We need the floor of a benchtop machine that also keeps it from tipping when someone shoves its head with 30 N, backward and 40 degrees upward, at a point 308 mm above the bench and 52 mm behind the front. Everything else weighs about 4.3 kg, centred near the middle. Measured from the front edge and centreline of the 250 mm square shell (247 mm clear inside, front corners 11 mm radius), it carries a column socket on four M6 screws, 50 mm square about (0, 196), and a power supply with M3 threads 2 mm deep, 77 x 105 mm apart about (-55, 98). M4 screws for earth and cable go in at (-95, 200) and (86.5, 140); the shell's M3 nuts sit at x = ±114, y = 55, 135 and 215. It stands on two 15 mm rubber feet (M3) and two 30 mm suction feet (M4 studs, 8 long), but some benches are too rough for suction. Cooling air enters from below. 300 a year.

Weight is the job, so this is plain S235 plate, 244 mm square and 15 thick: 6.7 kg. The rubber feet go as far back as their size allows, at y = 239.5, which puts the shove on a lever of 356 mm. With 11 kg in all, centred 113 mm ahead of them, it takes 108 x 113 / 356 = 34 N to tip. A 12 mm plate would give 30 N, with nothing to spare. The suction feet stand in front, at y = 25, where they pull on a long lever.

The laser cuts the outline and three 60 x 11 vents; the holes are then drilled and tapped on the mill. The supply's screws sit in counterbores that leave a 4.3 mm web, measured from the face the supply lies on. An M3 x 6 then enters about 1.7 mm, whatever the plate's thickness. The feet's threads are blind, 9.5 deep. Zinc plating keeps rust off.

CAD program (CadQuery, mm):

```python
"""Bottom plate."""

import cadquery as cq

PITCH = {2: 0.4, 2.5: 0.45, 3: 0.5, 4: 0.7, 5: 0.8, 6: 1}  # ISO 261 coarse
CLEAR = {2: 2.3, 2.5: 2.9, 3: 3.4, 4: 4.5, 5: 5.5, 6: 6.6}  # clearance holes
WIDTH, DEPTH = 250, 250
EDGE_R = 11.2  # of the shell's front corners
FOOT_TAP = 9.5
FOOT_AT = [(x, 239.5) for x in (-105, 105)]  # the rear feet stand far back, against the push on the head
CUP_AT = [(x, 25) for x in (-100, 100)]
PLATE_T, PLATE_INSET = 15, 3
PLATE_VENTS = [(48 + 26 * k, 195) for k in range(3)]
PLATE_VENT = (60, 11)  # length and width
SHELL_SCREW_X, SHELL_SCREW_Y, SHELL_HOLE = 114, (55, 135, 215), 4
SUPPLY_AT, SUPPLY_HOLES = (-55, 98), (105, 77)
SUPPLY_WEB, SUPPLY_BORE_D = 4.3, 6.5  # the screws' seats are measured from the face that the supply lies on
EARTH_AT = (-95, 200)  # earth screw of the plate
COLUMN_Y = 196
SOCKET_HOLES = 50
CLIP_AT = (86.5, 140)


def grid(centre, pitch):
    return [(centre[0] + a * pitch[0] / 2, centre[1] + b * pitch[1] / 2) for a in (-1, 1) for b in (-1, 1)]


SOCKET_SCREWS = grid((0, 0), (SOCKET_HOLES, SOCKET_HOLES))
SUPPLY_SCREWS = grid(SUPPLY_AT, SUPPLY_HOLES[::-1])
SHELL_SCREWS = [(x, y) for x in (-SHELL_SCREW_X, SHELL_SCREW_X) for y in SHELL_SCREW_Y]
PLATE_TAPS = {4: [EARTH_AT, CLIP_AT], 6: [(x, COLUMN_Y + y) for x, y in SOCKET_SCREWS]}
FOOT_TAPS = {3: FOOT_AT, 4: CUP_AT}


def hole(body, places, d, depth):
    """Holes from the underside up."""
    return body.pushPoints(places).circle(d / 2).cutBlind(depth)


def core(m):
    return round(m - PITCH[m], 2)


def drilled_depth(m, depth):
    return depth + 2 * PITCH[m]


def blind_thread(body, places, m, depth):
    body = hole(body, places, m, depth)
    return hole(body, places, core(m), drilled_depth(m, depth))


def plate_blank():
    return (
        cq.Workplane("XY", origin=(0, 0, -PLATE_T))
        .moveTo(0, DEPTH / 2)
        .rect(WIDTH - 2 * PLATE_INSET, DEPTH - 2 * PLATE_INSET)
        .extrude(PLATE_T)
        .edges("|Z")
        .fillet(EDGE_R - PLATE_INSET)
        .pushPoints(PLATE_VENTS)
        .slot2D(*PLATE_VENT, 90)
        .cutBlind(PLATE_T)
    )


plate = plate_blank()
for m, places in PLATE_TAPS.items():
    plate = hole(plate, places, m, PLATE_T)
for m, places in FOOT_TAPS.items():
    plate = blind_thread(plate, places, m, FOOT_TAP)
plate = hole(plate, SHELL_SCREWS, SHELL_HOLE, PLATE_T)
plate = hole(plate, SUPPLY_SCREWS, CLEAR[3], PLATE_T)
plate = hole(plate, SUPPLY_SCREWS, SUPPLY_BORE_D, PLATE_T - SUPPLY_WEB)

result = plate
```
